Inside a screed's console, the machine controller needs a firm seat on the floor sheet. The floor is 3 mm steel, 164 mm deep front to back, and lies flat on a plastic cover: nothing may stick out below it.

From the controller's centre:
- Two ears, 5 mm thick and 20 mm wide, with M6 screw holes at 66 mm to front and rear. The ears end at 76 mm. The screws are 12 mm long.
- The case is 112 mm front to back and 140 mm across.
- A cable grommet's edge lies 83 mm to one side.

The controller weighs 0.9 kg and gives off 6 W; the engine shakes everything. One per machine, 150 a year.

Nuts under the floor are ruled out, and 3 mm sheet holds only three turns of an M6 thread. A thicker plate welded on top gives the screws proper threads.

It is 8 mm S235, laser cut, with two M6 holes tapped right through, 132 mm apart. A 12 mm screw passes the 5 mm ear and goes 7 mm into the plate, so it tightens before it can touch the floor.

The plate is 156 mm front to back. That carries the ears to their ends and leaves 4 mm of floor at each edge for the weld. Across, 110 mm is enough: the case overhangs 15 mm each side, and the grommet stays 28 mm away. Corners have a 6 mm radius.

Lying flat under the case, the steel also leads its few watts into the floor.

CAD program (build123d, mm):

```python
"""Controller pad."""

from build123d import *

PAD_T = 8
CONTROLLER_EARS = [(-66, 0), (66, 0)]
ADD = Mode.ADD
CUT = Mode.SUBTRACT
PLANES = {"x": Plane.YZ, "y": Plane.XZ, "z": Plane.XY}


def sweep_sketch(draw, axis, start, end, mode):
    """Extrudes what draw() sketches. axis: "x" (sketch in y, z), "y" (in x, z), "z" (in x, y) or a plane."""
    base = PLANES[axis] if isinstance(axis, str) else axis
    way = Vector(0, 1, 0) if isinstance(axis, str) and axis == "y" else base.z_dir
    with BuildSketch(Plane(base.origin + way * start, x_dir=base.x_dir, z_dir=base.z_dir)) as sketch:
        draw(sketch)
    extrude(sketch.sketch, amount=end - start, dir=way, mode=mode)


def pad(axis, corners, start, end, mode=ADD):
    """A prism on an outline; a corner's third number is its radius."""
    def draw(sketch):
        Polygon(*[c[:2] for c in corners], align=None)
        for c in corners:
            if c[2:] and c[2]:
                fillet(sketch.vertices().sort_by_distance((*c[:2], 0))[0], c[2])
    sweep_sketch(draw, axis, start, end, mode)


def block(axis, first, second, start, end, radius=0, mode=ADD):
    (a, b), (c, d) = first, second
    pad(axis, [(a, c, radius), (b, c, radius), (b, d, radius), (a, d, radius)], start, end, mode)


def boss(axis, diameter, spots, start, end, mode=ADD):
    def draw(sketch):
        for spot in spots:
            add(Pos(*spot) * Face(Wire.make_circle(diameter / 2)))
    sweep_sketch(draw, axis, start, end, mode)


def holes(axis, diameter, spots, start, end):
    boss(axis, diameter, spots, start, end, CUT)


with BuildPart() as plate:
    block("z", (-78, 78), (-55, 55), 0, PAD_T, 6)
    holes("z", 6, CONTROLLER_EARS, 0, PAD_T)

result = plate.part
```
